Each of a leg brace's four straps closes with a buckle. A soft tab ties that buckle to the nylon shell and lets it lie round the leg. With four on a brace, 800 are needed a year.

- Buckle end: a round bar, 3.1 mm thick, with 42.6 mm between its side rails. The buckle must pivot, and must not come off.
- Shell end: one binding post, 5 mm thick, 27 mm from the bar. It grips 5.5 mm in all, of which the shell takes 2.5 mm.
- On the thigh, the tab lies in a recess 43.4 mm wide that ends 14.7 mm behind the post.
- Pull: 315 N, half of what a strap bears when the knee is braked at full load.
- Sweat, rain and daily bending; a clinic replaces worn tabs.

The grip leaves 3 mm for the tab, which is two layers of 1.5 mm. So I fold one strip of coated polyester webbing round the buckle's bar and bring both ends back under the post. Each layer carries half the pull, and the seam needn't carry it alone.

The tab is 42 mm wide, to fill the buckle without rubbing on its rails. It runs 14 mm past the post, with corners rounded by 4 mm so that they don't lift.

The tab is narrowest at the row of eight 1.1 mm stitch holes toward the buckle, where 315 N on 33.2 × 3 mm is 3.2 MPa; against the post it is 315 / (5 × 3) = 21 MPa.

The outline and the holes are die cut, so they line up once the strip is folded. Each layer has 28 stitch holes, 4 mm apart, in a box of 28 × 36 mm round the post. The seam keeps the layers together and closes the loop.

The part in build123d (millimetres):

```python
"""Strap tab."""

from math import cos, radians, sin
from build123d import *

SOFT_T = 1.5
TAB_W = 42
LOOP_R = 1.6
TAB_CORNER, STITCH_D, STITCH_PITCH = 4, 1.1, 4
TAB_TAIL = 14
TAB_REACH = 27
POST_D = 5
STITCHES = [(2.5 + STITCH_PITCH * u, STITCH_PITCH * (v - 4.5)) for u in range(8) for v in range(10) if (u in (0, 7)) != (v in (0, 9))]
OUT = Rot(90, 0, 0)


def stations(path, t):
    """Frames on the underside of a bent strip: its start, then start, middle and end of each bend, then its end."""
    frames = [Location()]
    for length, angle, radius in path:
        frames.append(start := frames[-1] * Pos(length, 0, 0))
        centre = radius + t if angle > 0 else -radius
        frames += [start * Pos(0, 0, centre) * Rot(0, -angle * f, 0) * Pos(0, 0, -centre) for f in (0.5, 1) if angle]
    return frames


def fold(lead, tail):
    """A strip runs lead to a buckle's bar, round it, and tail back on itself."""
    slope, ease = radians(30), 3
    ramp = (2 * LOOP_R - 0.05 - (LOOP_R + ease + SOFT_T) * (1 - cos(slope))) / sin(slope)
    return (lead, 210, LOOP_R), (ramp, -30, ease), (tail - (LOOP_R + ease + SOFT_T) * sin(slope) - ramp * cos(slope), 0, 0)


TAB_PATH = fold(TAB_TAIL + TAB_REACH, TAB_TAIL + TAB_REACH)
CUT, KEEP = Mode.SUBTRACT, Mode.INTERSECT


def outline(*corners, grow=0):
    """A sketch through corners (u, v) or (u, v, radius)."""
    with BuildSketch() as sketch:
        Polygon(*[corner[:2] for corner in corners], align=None)
        for u, v, radius in (corner for corner in corners if len(corner) == 3):
            fillet(sketch.vertices().sort_by_distance((u, v, 0))[0], radius)
        if grow:
            offset(amount=grow)
    return sketch.sketch


def patch(u0, u1, v0, v1, *radius):
    return outline((u0, v0, *radius), (u1, v0, *radius), (u1, v1, *radius), (u0, v1, *radius))


def discs(d, *centres):
    with BuildSketch() as sketch:
        with Locations(*(centres or [(0, 0)])):
            Circle(d / 2)
    return sketch.sketch


def across(sketch, y0, y1, mode=Mode.ADD, frame=Location()):
    """Extrudes a sketch in (x, z) from y0 to y1."""
    extrude(frame * Pos(0, max(y0, y1), 0) * OUT * sketch, abs(y1 - y0), dir=Plane(frame * OUT).z_dir, mode=mode)


def upward(sketch, z0, z1, mode=Mode.ADD, frame=Location()):
    """Extrudes a sketch in (x, y) from z0 to z1."""
    extrude(frame * Pos(0, 0, min(z0, z1)) * sketch, abs(z1 - z0), dir=Plane(frame).z_dir, mode=mode)


def strip(path, t):
    """The edge view (x, z) of a bent strip."""
    frames = stations(path, t)
    sides = [[((p := (frame * Pos(0, 0, h)).position).X, p.Z) for frame in frames] for h in (0, t)]
    with BuildSketch() as sketch:
        with BuildLine():
            for side in sides:
                for k in range(0, len(side), 3):
                    Line(side[k], side[k + 1])
                    if k + 2 < len(side):
                        ThreePointArc(*side[k + 1:k + 4])
            for k in (0, -1):
                Line(sides[0][k], sides[1][k])
        make_face()
    return sketch.sketch


# polyester webbing with a leather-grain coat, folded double and sewn
with BuildPart() as tab:
    across(strip(TAB_PATH, SOFT_T), -TAB_W, TAB_W)
    upward(patch(0, 80, -TAB_W / 2, TAB_W / 2, TAB_CORNER), -1, 10, KEEP)
    upward(discs(POST_D + 0.2, (TAB_TAIL, 0)), -1, 10, CUT)
    upward(discs(STITCH_D, *STITCHES), -1, 10, CUT)

result = tab.part
```
